When a hamper's floor is lowered, something at its front edge must hold the front wall from bulging. It should also locate the floor sideways and help to fill its middle. One a hamper, 50,000 a year.

From the floor's pivot axis at mid-width: the floor's border wires, 4 mm, lie at 0 and 283 mm ahead, and the part is resistance welded on top of them with 0.2 mm of setdown. A hinge 25 mm long wraps the rear wire at the centre and is fixed to the rear wall. The front wall's bottom rail, 4 mm wire, is centred 290 mm ahead and 0.2 mm below the axis. The wall's nearest uprights are 28.6 mm each side of the middle.

The catch's share of the bulge is 45 N outward. It engages as the floor drops. Coated, damp use.

One long U of 2.5 mm wire does all three jobs. Its legs are the floor's middle struts, and its closed end is turned down over the front rail.

The legs are 30 mm apart between centres, so 27.5 mm clear. They straddle the 25 mm hinge and locate the floor to 1.25 mm each way. They also pass well inside the wall's uprights.

The turned-down end hangs 10 mm, with 1.2 mm of play in front of the rail so that it drops on easily. The rail pulls 3.25 mm below the legs: 45 x 3.25 / (2 x 1.53) = 48 MPa. The same load at the hook's tip, 10 mm below the legs, would give 147 MPa, and needs a test.

It is C10C wire, bent from the coil. The short hook leaves only 2.5 mm straight between its bends, so it may have to be turned down in a press.

CAD program (CadQuery, mm):

```python
"""Front catch. The floor's two middle struts, in one with the loop that hooks over the front rail.

The origin is at mid-width, straight above the centre of the front rail and level with the legs' centre lines,
which lie 3.05 above the floor's pivot axis. +Y points back to that axis, at y = 290, and +Z points up.
"""

import cadquery as cq

FRAME_D = 4
GRID_D = 2.5
BEND = 1.5  # centre-line radius, in wire diameters
OVERHANG = 2  # of a grid wire's end, past the centre of the last wire that it crosses
TOUCH = (FRAME_D + GRID_D) / 2
DEPTH = 280  # between the front and rear uprights
RETURN = 20
LEAF_REACH = 10  # from the rear rail to the floor's pivot
PIVOT_Y = DEPTH + RETURN - LEAF_REACH
FRONT_CATCH_W = 30
HOOK_DROP = 10
HOOK_PLAY = 1.2


def left_and_right(corners):
    return corners + [(-x, y, z) for x, y, z in reversed(corners)]


FRONT_CATCH = left_and_right([(FRONT_CATCH_W / 2, y, z) for y, z in
                              [(PIVOT_Y + OVERHANG, 0), (-TOUCH - HOOK_PLAY, 0), (-TOUCH - HOOK_PLAY, -HOOK_DROP)]])

path = cq.Wire.makePolygon([cq.Vector(*p) for p in FRONT_CATCH]).fillet(BEND * GRID_D)
wire = cq.Workplane("XZ", origin=FRONT_CATCH[0]).circle(GRID_D / 2).sweep(path)

result = wire
```
